- Purpose: spread the load of a sprayer's outrigger inside a rover's thin side wall and lead it into a cross tube.
- Datum: centre of the outrigger's foot, on the wall's inner face. The wall is 1.5 mm aluminium.
- Outside, the foot measures 74 x 58 x 5 mm. Its M5 screws enter from outside at ±28 mm along and ±20 mm up; nobody can hold a nut inside. Two 4 mm dowels at ±28 mm on the centre line must bring the foot back to the same place after each removal.
- The cross tube, 30 x 30 mm, meets the wall at the datum, 3.5° off square in plan.
- Load: 100 N at the nozzle, fore or aft, which gives 26 N m of twist in the wall's plane and 20 N m about the vertical.
- 100 a year.

The twist goes through the dowels: 26 N m over 56 mm is about 470 N each. In 5 mm plate that is 470 / (4 x 5) = 23.5 MPa of bearing pressure, so I use 5 mm 5052, laser-cut, and give it the foot's own outline of 74 x 58 mm.

A window of 31.2 x 30.6 mm lets the cross tube through to the wall. It is wider along the hull because the tube passes at 3.5°. The plate can then be welded to tube and wall alike.

Four 6.4 mm holes take M5 clinch nuts, so the screws need no hand inside. The dowel holes are reamed to 3.98 mm only after welding, from a jig, since weld heat would shift them; the dowels press in and stay.

The part in OpenSCAD (millimetres):

```openscad
// Foot backing. x runs along the hull, y up, z outward; the datum, on the wall's inner face, is at z = 5.

$fn = 96;
eps = 0.01;

SLAB = 5;
CLINCH_HOLE = 6.4;
CROSS_W = 30;
FOOT_SIZE = [74, 58];
DOWEL_D = 4;  // two dowels bring the outrigger back to its place after a wheel change
DOWEL_PRESS = DOWEL_D - 0.02;

FOOT_HOLES = [for (x = [-28, 28], y = [-20, 20]) [x, y]];
FOOT_DOWELS = [for (x = [-28, 28]) [x, 0]];

module pad(size, z0, z1, r = 0) {
    translate([0, 0, z0])
        linear_extrude(z1 - z0)
            offset(r = r)
                square([size[0] - 2 * r, size[1] - 2 * r], center = true);
}

module hole(d, z0, z1, places) {
    for (p = places)
        translate([p[0], p[1], z0 - eps])
            cylinder(d = d, h = z1 - z0 + 2 * eps);
}

// Leads the outrigger's moment into the cross tube.
module backing_blank() {
    difference() {
        pad(FOOT_SIZE, 0, SLAB, 6);
        pad([CROSS_W + 1.2, CROSS_W + 0.6], -eps, SLAB + eps);
        hole(CLINCH_HOLE, 0, SLAB, FOOT_HOLES);
    }
}

difference() {
    backing_blank();
    hole(DOWEL_PRESS, 0, SLAB, FOOT_DOWELS);
}
```
